Please design the flexible body of a robot's bellows suction cup for clean glass; 50,000 a year. It must leave no marks, indoors, on parts up to 60 °C.

Heights run down from the top face, where the fitting's shoulder rests. The stem is 11.5 mm across, with a 13.5 mm bead starting at 2.5 mm and a 30 degree nose. A stiff closed ring, bore 18.4 mm and outside 19.6 mm, sits from 2.5 to 4.5 mm. Both ends of its bore have a chamfer 0.3 mm wide and 0.5 mm high. It is pushed on from above, must stay on, and must not squeeze the neck.

The workpiece lies no more than 30 mm down, and neighbouring cups are at 45 mm centres. At 60 kPa vacuum, lift 1.9 kg with about double the pull in hand, drawing it upward. Pull-off acts on 0.82 times the lip diameter. At 90 kPa expect 55 N straight and 41 N sideways. Stroke is 12.4 mm, tilt 15 degrees.

Drawing the load up by vacuum alone calls for a soft wall, so I injection mould the body in TPU of 81 Shore A, which suits clean glass.

A 34 mm lip gives 0.06 × π/4 × (0.82 × 34)² = 36.6 N, about twice the payload's 18.6 N. One deep fold keeps the height to 26 mm. The waist is a 0.74 mm hinge, and the lower cone is only 0.9 mm at the rim because it turns inside out. It thickens toward the waist to stay round. The lip thins to 0.4 mm to drape over the glass.

The 11 mm throat stretches over the stem and seals; the bead catches in a 13.5 mm pocket below it. The ring's groove has an 18.4 mm root, so the pocket keeps its size, and the 20 mm flange overhangs it by 0.8 mm a side.

Vacuum alone misses the full stroke; closing under load and roundness at 90 kPa need testing.

The part in build123d (millimetres):

```python
"""Cup body. Z runs up from the plane that the lip rests on; the top face, from which the brief measures down, is at z = HEIGHT."""

from math import cos, radians, sin, tan
from build123d import *

HEIGHT = 26
LIP_D = 34
LIP_EDGE_R = 0.2  # a feather edge that drapes over the workpiece; the thinnest that the melt fills
LIP_BACK_ANGLE = 29
LIP_FACE_ANGLE = 21  # the smooth sealing face; the lip thickens toward the waist
WAIST_R = 1.2
LOWER_ANGLE = 43
UPPER_ANGLE = 44
CONE_D = 34  # where both cones meet the rim band
RIM_D = 36
RIM_Z = 10.3
RIM_H = 2.5
LOWER_WALL = 0.9  # at the rim band; thin, because this cone turns inside out
LOWER_INSIDE_ANGLE = 42  # it thickens toward the waist, which keeps it round under vacuum
WAIST_INSIDE_R = 2.7  # thins the waist to a hinge of 0.74 and leaves a bore of 20.7
UPPER_WALL = 1.3
CHAMBER_D = 31  # inside the rim band; the waist stretches by half to come off the core
RIM_FOLD_R = 0.8  # both corners inside the rim band
COLLAR_D = 23
COLLAR_BLEND_R = 3
FLANGE_D = 20
FLANGE_H = 2.5
RING_CATCH = 0.8  # how far the flange overhangs the root of the ring's groove
GROOVE_R = 0.5  # both corners of that root, since the load hangs on the wall behind them
THROAT_D = 11  # seals by stretching over a stem of about 11.5
THROAT_H = 2.5
THROAT_RELIEF = 0.3  # clears the radius between stem and bead
POCKET_D = 13.5  # the stem's bead catches under the throat, inside the ring
POCKET_R = 0.3  # small, to leave the bead a flat shoulder
POCKET_DRAFT = 0.5
POCKET_DEPTH = 10.5  # from the mounting face to the ceiling, which lands on the folded waist and ends the stroke
POCKET_FOOT_R = 0.5
CEILING_R = 1  # where the upper cone hinges under the collar
RING_H = 2
RIM_TOP = RIM_Z + RIM_H
RIM_INSET = (CONE_D - CHAMBER_D) / 2
RING_Z = HEIGHT - FLANGE_H - RING_H
SEAT_D = FLANGE_D - 2 * RING_CATCH
CEILING_Z = HEIGHT - POCKET_DEPTH
SHOULDER_Z = HEIGHT - THROAT_H


def meet(a, a_angle, b, b_angle):
    """Where two lines of the half section cross, each given by a point (r, z) and its angle."""
    a_slope, b_slope = tan(radians(a_angle)), tan(radians(b_angle))
    r = (b[1] - a[1] + a_slope * a[0] - b_slope * b[0]) / (a_slope - b_slope)
    return r, a[1] + a_slope * (r - a[0])


def on_lip_edge(angle):
    """A point of the lip's rounded edge, at an angle from its top toward the outside."""
    return LIP_D / 2 - LIP_EDGE_R * (1 - sin(radians(angle))), LIP_EDGE_R * (1 + cos(radians(angle)))


def corners(sketch, *points):
    """The sketch's vertices at these points."""
    return [sketch.vertices().sort_by_distance((*point, 0))[0] for point in points]


LIP_BACK = on_lip_edge(LIP_BACK_ANGLE)
LOWER_ROOT = (CONE_D / 2, RIM_Z)
UPPER_ROOT = (CONE_D / 2, RIM_TOP)
WAIST = meet(LIP_BACK, -LIP_BACK_ANGLE, LOWER_ROOT, LOWER_ANGLE)
COLLAR_FOOT = (COLLAR_D / 2, RIM_TOP + (CONE_D - COLLAR_D) / 2 * tan(radians(UPPER_ANGLE)))
GROOVE_FOOT = (SEAT_D / 2, RING_Z)
GROOVE_TOP = (SEAT_D / 2, RING_Z + RING_H)
LIP_FACE = on_lip_edge(180 + LIP_FACE_ANGLE)
LOWER_FOLD = (CHAMBER_D / 2, RIM_Z - RIM_INSET * tan(radians(LOWER_ANGLE)) + LOWER_WALL / cos(radians(LOWER_ANGLE)))
UPPER_FOLD = (CHAMBER_D / 2, RIM_TOP + RIM_INSET * tan(radians(UPPER_ANGLE)) - UPPER_WALL / cos(radians(UPPER_ANGLE)))
WAIST_FOLD = meet(LIP_FACE, -LIP_FACE_ANGLE, LOWER_FOLD, LOWER_INSIDE_ANGLE)
POCKET_FOOT = (POCKET_D / 2 + (SHOULDER_Z - CEILING_Z) * tan(radians(POCKET_DRAFT)), CEILING_Z)
CEILING = meet(POCKET_FOOT, 0, UPPER_FOLD, -UPPER_ANGLE)
POCKET_TOP = (POCKET_D / 2, SHOULDER_Z)
THROAT_FOOT = (THROAT_D / 2, SHOULDER_Z)
MOUTH = (THROAT_D / 2, HEIGHT)

with BuildPart() as body:
    with BuildSketch(Plane.XZ) as section:
        with BuildLine():
            # The lip's edge
            ThreePointArc(LIP_FACE, on_lip_edge(90), LIP_BACK)
            # Up the outside: lip, lower cone, rim band, upper cone, collar, ring groove, top flange
            Polyline(LIP_BACK, WAIST, LOWER_ROOT, (RIM_D / 2, RIM_Z), (RIM_D / 2, RIM_TOP), UPPER_ROOT)
            Polyline(UPPER_ROOT, COLLAR_FOOT, (COLLAR_D / 2, RING_Z), GROOVE_FOOT, GROOVE_TOP)
            Polyline(GROOVE_TOP, (FLANGE_D / 2, HEIGHT - FLANGE_H), (FLANGE_D / 2, HEIGHT), MOUTH)
            # Down the inside: throat, pocket, ceiling, chamber, sealing face
            Polyline(MOUTH, THROAT_FOOT, POCKET_TOP, POCKET_FOOT, CEILING)
            Polyline(CEILING, UPPER_FOLD, LOWER_FOLD, WAIST_FOLD, LIP_FACE)
        make_face()
        # The two folds
        fillet(corners(section, WAIST), WAIST_R)
        fillet(corners(section, WAIST_FOLD), WAIST_INSIDE_R)
        fillet(corners(section, LOWER_FOLD, UPPER_FOLD), RIM_FOLD_R)
        # Blends of the upper cone into the collar and the ceiling
        fillet(corners(section, COLLAR_FOOT), COLLAR_BLEND_R)
        fillet(corners(section, CEILING), CEILING_R)
        # Root of the ring's groove
        fillet(corners(section, GROOVE_FOOT, GROOVE_TOP), GROOVE_R)
        # Pocket and throat
        fillet(corners(section, POCKET_TOP), POCKET_R)
        fillet(corners(section, POCKET_FOOT), POCKET_FOOT_R)
        chamfer(corners(section, THROAT_FOOT), THROAT_RELIEF)
    revolve(axis=Axis.Z)

result = body.part
```
